- Seals the joint where a floor robot's removable dirt container passes filtered air to the duct of its fan.
- Datum: centre of the container's opening, 65 x 8.5 mm with 2 mm corners.
- Facing it is the end of the ABS duct: a face about 70 x 13.3 mm round an opening of 66 x 9.5 mm, both centred about 0.3 mm below the datum.
- Below its opening the container's hard face is only 1.25 mm high. Under that comes the edge of the foam gasket of its lid, 0.3 mm further back.
- The container slides in square to the duct's face. The gap is 2.1 mm when pushed fully home and up to 2.5 mm once it has settled back on its latch.
- Up to 3,000 Pa of suction inside.
- The owner pushes the container in by hand, every day or two, so the joint must yield easily.
- Dry air, fine dust. 50,000 a year.

The gap varies between 2.1 and 2.5 mm, and the joint must close with a light push. Soft foam 4 mm thick is still squeezed by 1.5 mm, or 37%, at the widest gap, and by under half at the narrowest. The container meets it square, so it is pressed and not rubbed.

The opening copies the container's, 65 x 8.5 mm. The band round it is only 2.3 mm wide, because the push grows with the area: about 350 mm² here. It covers the end of the duct's wall, making the frame 69.6 x 13.1 mm overall.

Along its lower run the seal is weak, because the duct's opening is 9.5 mm high. The duct's wall ends 0.85 mm short of the band's inner edge and the container's hard face is only 1.25 mm high, so the two pinch just 0.4 mm of the band's 2.3 mm. Lower down it meets the edge of the lid's gasket, foam on foam, and is squeezed by 1.2 mm at most at the widest gap. The duct's designer is therefore asked to thicken its lower wall upward by 0.85 mm at this end before the duct is made. The duct still lacks this change, and until it has it the lower run stays weak. With it, the wall ends level with the band's inner edge and backs all of its lower run, which widens the pinch to 1.25 mm. The duct's opening is still 8.65 mm high there, against the container's 8.5 mm. The gasket is drawn to suit that wall.

Suction of 3 kPa is little for a squeezed foam band, so a lip seal in moulded rubber would add a tool and gain nothing. A steel-rule die cuts the frame from sheet. It is glued to the duct, where it stays when the container leaves.

The model, in CadQuery:

```python
"""Port gasket.

x runs across, y up and z from the duct to the container. The glued face is at z = 0, and the centre of the opening at x = 0, y = 49.
"""

import cadquery as cq

AIR_PORT = (65, 8.5, 49)
PORT_SEAL, PORT_SEAL_T = 2.3, 4  # width of the band and thickness of the foam, still squeezed by a third when the container has backed onto its latch


def port_block(port, thick, grow=0):
    wide, high, middle = port
    return (
        cq.Workplane("XY", origin=(0, middle, 0))
        .rect(wide + 2 * grow, high + 2 * grow)
        .extrude(thick)
        .edges("|Z")
        .fillet(2 + grow)
    )


def make_port_gasket():
    return port_block(AIR_PORT, PORT_SEAL_T, PORT_SEAL).cut(port_block(AIR_PORT, PORT_SEAL_T))


result = make_port_gasket()
```
